- One small ring for four jobs on the 2 mm steel shafts of a toy car: end stop on an axle, spacer between gear and wheel, keeper for a loose gear, and stop on a frame rod.
- As end stop it is pushed on by thumb, with 40 N at most, over plain wire. It then holds against about 0.5 N as the car turns, and rubs lightly on a plastic beam.
- As spacer it sits between two hubs, 4.5 and 5.5 across. Pin heads stand 1 mm beyond the gear's end, and the wheel must clear them.
- As keeper it turns nothing, but a gear of 11.35 tip radius runs beside it, axis 15 mm away.
- Either end may be the one that rubs.
- 320,000 a year, sixteen in every car.

The thumb decides the material. The ring must be tight on 2 mm wire and still go on with 40 N, so it is moulded in soft HDPE; stiffer acetal would need far more push for the same fit. The bore is 1.9 at the largest and 1.83 at the smallest, which keeps it 0.1 to 0.17 tight on a 2 mm shaft. Both ends have a 0.3 lead-in, so it can go on either way round.

It is 4.6 across, about as wide as the smaller hub. That leaves 15 - 11.35 - 2.3 = 1.35 mm to the gear that runs beside it. At 3 mm long it holds the wheel 2 mm clear of the pin heads.

The outside tapers by 1 degree for the mould. The gate is on the side, so both ends stay smooth to rub on. One shape for all four jobs means one mould and nothing to mix up.

The part in OpenSCAD (millimetres):

```openscad
// Collar.

$fn = 96;
eps = 0.01;

DRAFT = 1;  // degrees, on moulded walls
LEAD_IN = 0.3;  // at bores and shaft ends
COLLAR_BORE = 1.9;
COLLAR_D = 4.6;
COLLAR_L = 3;

// A bore from z = 0 up, with a lead-in at each open end.
module bore(d, length) {
    r = d / 2;
    rotate_extrude()
        polygon([
            [0, -eps],
            [r + LEAD_IN, -eps],
            [r + LEAD_IN, 0],
            [r, LEAD_IN],
            [r, length - LEAD_IN],
            [r + LEAD_IN, length],
            [r + LEAD_IN, length + eps],
            [0, length + eps]
        ]);
}

module collar() {
    difference() {
        cylinder(h = COLLAR_L, r1 = COLLAR_D / 2, r2 = COLLAR_D / 2 - COLLAR_L * tan(DRAFT));
        bore(COLLAR_BORE, COLLAR_L);
    }
}

collar();
```
